This is the outer face of a ball launcher's cabinet on the side that players see; it keeps fingers off a circuit board and a turning disc, lets the board's heat out, and takes knocks in sports halls. Places are x/height in mm from the mast's axis and the floor, depths from the cabinet's middle plane: it lands on a core face at depth 25, outlined −136/84 to 236/298 with corner radii of 9 (bottom), 50 (top front) and 15 (top rear), and M4 screws from the far side pull it on at −96/114, −108/247, −40/264, 202/242 and 140/120, through 9.8 mm holes in an inner plate that also folds under the core, from x −122 to 214, out to depth 29.4. The board fills −96/124 to 4/224 with plugs to depth 54, the 63 mm disc's shaft at 108/243 ends at depth 52, and a skirt covers x −88 to 52 above height 275 to depth 27.5; outside go a 46×2 badge at 108/243 and labels of 62×15 (−39/249) and 80×29 (127/137). Make 4,000 a year.

A large visible shell in this number is an ABS moulding, painted outside, with 2.5 mm walls and all its shape drawn in one direction.

The shell rises in steps. The first is at depth 44. The main panel is at 62, so its inside at 59.5 clears the tallest plug by more than 5 mm. A round boss over the disc carries the badge in a recess with a raised ring, which guards the badge's edge. The boss is hollow behind, and its wall is 2.2 mm behind the badge, 2.7 mm in the flat band round the ring and 2.9 mm where that band steps down. For this the hollow's floor at depth 74.8 runs out to a radius of 34.8 mm. A floor that sloped away from a radius of 25 mm would leave up to 4.3 mm under the ring and in the band, where the face can sink and show through the paint. A groove behind the ring, 2 mm wide and 1 mm deep at a radius of 25.7 mm, brings the 4.2 mm left there down to 3.2 mm.

Five 9 mm bosses hold threaded inserts 8 mm long. The screws come from the far side, so none show here. The bosses enter the inner plate's holes and centre the cover within 0.4 mm.

In front of the board are 72 slots of 18.5 × 2 mm, about 27 cm² in all and too narrow for a finger. The edge is relieved for the skirt and for the plate's fold. Labels lie 0.3 mm deep, in recesses 0.4 mm larger than they are each way: recesses of just their own size would leave no play, and these let the labels drop in with 0.2 mm all round. The recesses' corners, of 1.2 mm radius, suit labels rounded by 1 mm.

CAD program (CadQuery, mm):

```python
"""Near cover: X runs forward from the mast's axis, Y up from the floor and Z out from the cabinet's middle plane."""

from math import radians, tan
import cadquery as cq

WALL, DRAFT = 2.5, 0.6
SHEET = 1.9
REAR, FRONT, BOTTOM, TOP = -136, 236, 84, 298
CABINET = [(REAR, BOTTOM, 9), (FRONT, BOTTOM, 9), (FRONT, TOP, 50), (REAR, TOP, 15)]
CORE_HALF = 25
COVER_INSET, STEP_HALF, PANEL_HALF = 0.3, 44, 62
PANEL = [(-120, 103, 10), (263, 103, 62), (173, 280, 12), (-120, 280, 10)]
ROTOR_X, ROTOR_Z = 108, 243
BADGE_D = 46
NEAR_BOSS = [(53.5, 38), (50, PANEL_HALF), (45, 75), (37, 76), (36, 77.5)]  # radius, height
VENT_AT, VENT_SLOT, VENT_PITCH, VENT_COUNT = (-70, 168), (18.5, 2), (21, 3.9), (3, 24)
LABELS = [((-39, 249), (62, 15)), ((127, 137), (80, 29))]
SKIRT = (-88, 52)
COVER_SCREWS, COVER_BOSS, COVER_INSERT = [(-96, 114), (-108, 247), (-40, 264), (202, 242), (140, 120)], 9, 8  # from the far cover through to the near one
FRAME, FRAME_IN = (-122, 214), CORE_HALF + WALL  # the steel frame plate: rear, front; its inner face
FRAME_OUT = FRAME_IN + SHEET
BALL_RING = 55
DECK_HALF = CORE_HALF + WALL
INLET_X = ROTOR_X + BALL_RING


def outline(corners, inset=0.0):
    """A polygon through (x, y) or (x, y, corner radius), drawn in by inset."""
    wire = cq.Wire.makePolygon([cq.Vector(c[0], c[1], 0) for c in corners], close=True)
    for x, y, *radius in corners:
        if radius:
            corner = min(wire.Vertices(), key=lambda v: (v.Center() - cq.Vector(x, y, 0)).Length)
            wire = wire.fillet2D(radius[0], [corner])
    if inset:
        wire = wire.offset2D(-inset, "intersection")[0]
    return cq.Sketch().face(wire)


def block(sketch, root, tip, lean, edge):
    """A sketch extruded from root to tip, its walls leaning in by lean, the tip's edge rounded."""
    return (
        cq.Workplane("XY", origin=(0, 0, root))
        .placeSketch(sketch)
        .extrude(tip - root, taper=lean)
        .faces(">Z")
        .edges()
        .fillet(edge)
    )


def slab(x0, x1, y0, y1, z0, z1):
    return cq.Workplane("XY").box(x1 - x0, y1 - y0, z1 - z0, centered=False).translate((x0, y0, z0))


def posts(points, d, root, tip):
    """Drafted round bosses, d across at the tip."""
    high = abs(tip - root)
    cone = cq.Solid.makeCone(
        d / 2 + high * tan(radians(DRAFT)), d / 2, high, cq.Vector(0, 0, root), cq.Vector(0, 0, tip - root)
    )
    return cq.Workplane("XY").pushPoints(points).eachpoint(lambda loc: cone.moved(loc), True)


def spun(profile):
    """A profile of (radius, z) or (radius, z, corner radius), revolved about the rotor's axis."""
    return (
        cq.Workplane("XZ", origin=(ROTOR_X, ROTOR_Z, 0))
        .placeSketch(outline(profile))
        .revolve(360, (0, 0, 0), (0, 1, 0))
    )


boss = NEAR_BOSS
face, ring = boss[-1][1], BADGE_D / 2 + 0.2
on_step = [(x, y) for x, y in COVER_SCREWS if x > INLET_X + 30]
on_panel = [s for s in COVER_SCREWS if s not in on_step]

cover = (
    block(outline(CABINET, COVER_INSET), CORE_HALF, STEP_HALF, 1.5, 7)
    .union(block(outline(PANEL), STEP_HALF - 1, PANEL_HALF, 5, 6))
    .union(spun([(0, boss[0][1]), *boss, (ring + 4.5, face), (ring + 3.5, face + 1.5, 1),
                 (ring + 0.6, face + 1.5, 0.6), (ring, face - 0.5), (0, face - 0.5)]))
    .cut(block(outline(CABINET, COVER_INSET + WALL), CORE_HALF, STEP_HALF - WALL, 1.5, 7 - WALL))
    .cut(block(outline(PANEL, WALL - 0.3), STEP_HALF - 4, PANEL_HALF - WALL, 5, 6 - WALL))
)

# the floor runs out under the flat band, with a groove behind the ring, so that the face doesn't sink there
inside = [(boss[0][0] - WALL, boss[0][1] - 2), (boss[1][0] - WALL, boss[1][1] - 1), (boss[2][0] - 2.2, boss[2][1] - WALL),
          (boss[3][0] - 1.5, boss[3][1] - 2.7), (boss[-1][0] - 1.2, face - 2.7),
          (ring + 3.5, face - 2.7), (ring + 3.4, face - 1.7), (ring + 1.6, face - 1.7), (ring + 1.5, face - 2.7)]
cover = cover.cut(spun([(0, inside[0][1]), *inside, (0, inside[-1][1])]))

vents = (
    cq.Workplane("XY", origin=(*VENT_AT, PANEL_HALF))
    .rarray(*VENT_PITCH, *VENT_COUNT)
    .box(*VENT_SLOT, 3 * WALL, combine=False)
)
cover = cover.cut(vents)
cover = cover.cut(slab(SKIRT[0] - 0.5, SKIRT[1] + 0.5, TOP - 5, TOP + 1, CORE_HALF, DECK_HALF + 0.3))  # for the deck's skirt

for centre, (width, height) in LABELS:
    label = (
        cq.Workplane("XY", origin=(*centre, PANEL_HALF))
        .rect(width + 0.4, height + 0.4)  # with play all round the label
        .extrude(-0.3)
        .edges("|Z")
        .fillet(1.2)
    )
    cover = cover.cut(label)

# A gap for the frame plate's bend, and bosses with inserts, which that plate's holes locate
cover = cover.cut(slab(FRAME[0] - 1, FRAME[1] + 1, BOTTOM - 1, BOTTOM + 5, CORE_HALF, FRAME_OUT + 0.3))
for points, roof in ((on_step, STEP_HALF - WALL), (on_panel, PANEL_HALF - WALL)):
    cover = cover.union(posts(points, COVER_BOSS, roof, CORE_HALF))
    cover = cover.cut(posts(points, 4.3, CORE_HALF, roof - 0.5))
inserts = cq.Workplane("XY", origin=(0, 0, CORE_HALF)).pushPoints(COVER_SCREWS).circle(5 / 2).extrude(COVER_INSERT)

result = cover.cut(inserts)
```
